A warehouse robot drives and brakes on two of these, on dry concrete at up to 1.8 m/s, each under as much as 3 kN and 100 N m. The iron hub is 204 mm across and 56 wide, and its axle runs 110 mm above the floor. Outside the hub lies a cap 202 mm across whose rim ends 3 mm beyond the hub's face; the edge of that rim must not stand exposed. The wheel turns inside a body opening 244 mm across, centred on it on a level floor. It hangs on a rocker, which lets it rise or fall 8 mm to rubber buffers and 10 mm to the iron stops behind them. 4,000 tyres are needed per year.

Axle height and hub leave a ring 8 mm thick. It has to grip, carry and stay on the hub, so I choose TPU moulded directly onto the primed iron. The torque is 100 N m / 0.102 m = 980 N, spread over 204π × 56 = 35,900 mm² of bond, which is under 0.03 MPa.

The tread is flat over 50 mm between edges rounded to 5, so 3 kN gives 60 N per mm of width. The rounded edges let the wheel turn on the spot without a sharp corner digging in.

On the outside the tyre runs 4 mm past the hub as a lip. The cap's rim then lies 1 mm below it and has no exposed edge to catch. The lip's inner edge is rounded to 2.5. At 220 mm across, the tyre keeps 12 mm to the body opening on a level floor. When the wheel rises, 12 − 8 = 4 mm is left at the buffer and 12 − 10 = 2 mm at the iron stop, so it still turns free.

The part in build123d (millimetres):

```python
"""Tyre. A round lip stands out past the hub, and the cap lies sunk in it."""

from math import radians, tan
from build123d import *

WHEEL_R = 110
TYRE_IN = 102
TYRE_W = 56
TYRE_EDGE = 5
TYRE_LIP = 4
LOW = (Align.CENTER, Align.CENTER, Align.MIN)
CUT = Mode.SUBTRACT


def slope(angle):
    return tan(radians(angle))


def posts(places, d, start, end, taper=0, mode=Mode.ADD, on=Plane.XY):
    """Round bosses between two levels of a plane, d across at their end."""
    root = d + 2 * abs(end - start) * slope(taper)
    with Locations(*(on.location * Location((*p, start), (0 if end > start else 180, 0, 0)) for p in places)):
        if taper:
            return Cone(root / 2, d / 2, abs(end - start), align=LOW, mode=mode)
        return Cylinder(d / 2, abs(end - start), align=LOW, mode=mode)


def holes(places, d, start, end, on=Plane.XY):
    posts(places, d, start, end, mode=CUT, on=on)


with BuildPart() as p:
    posts([(0, 0)], 2 * WHEEL_R, -TYRE_W / 2, TYRE_W / 2 + TYRE_LIP)
    fillet(p.edges().filter_by(GeomType.CIRCLE), TYRE_EDGE)
    holes([(0, 0)], 2 * TYRE_IN, -TYRE_W / 2, TYRE_W / 2 + TYRE_LIP)
    fillet(p.faces().sort_by(Axis.Z)[-1].inner_wires()[0].edges(), TYRE_EDGE / 2)

result = p.part
```
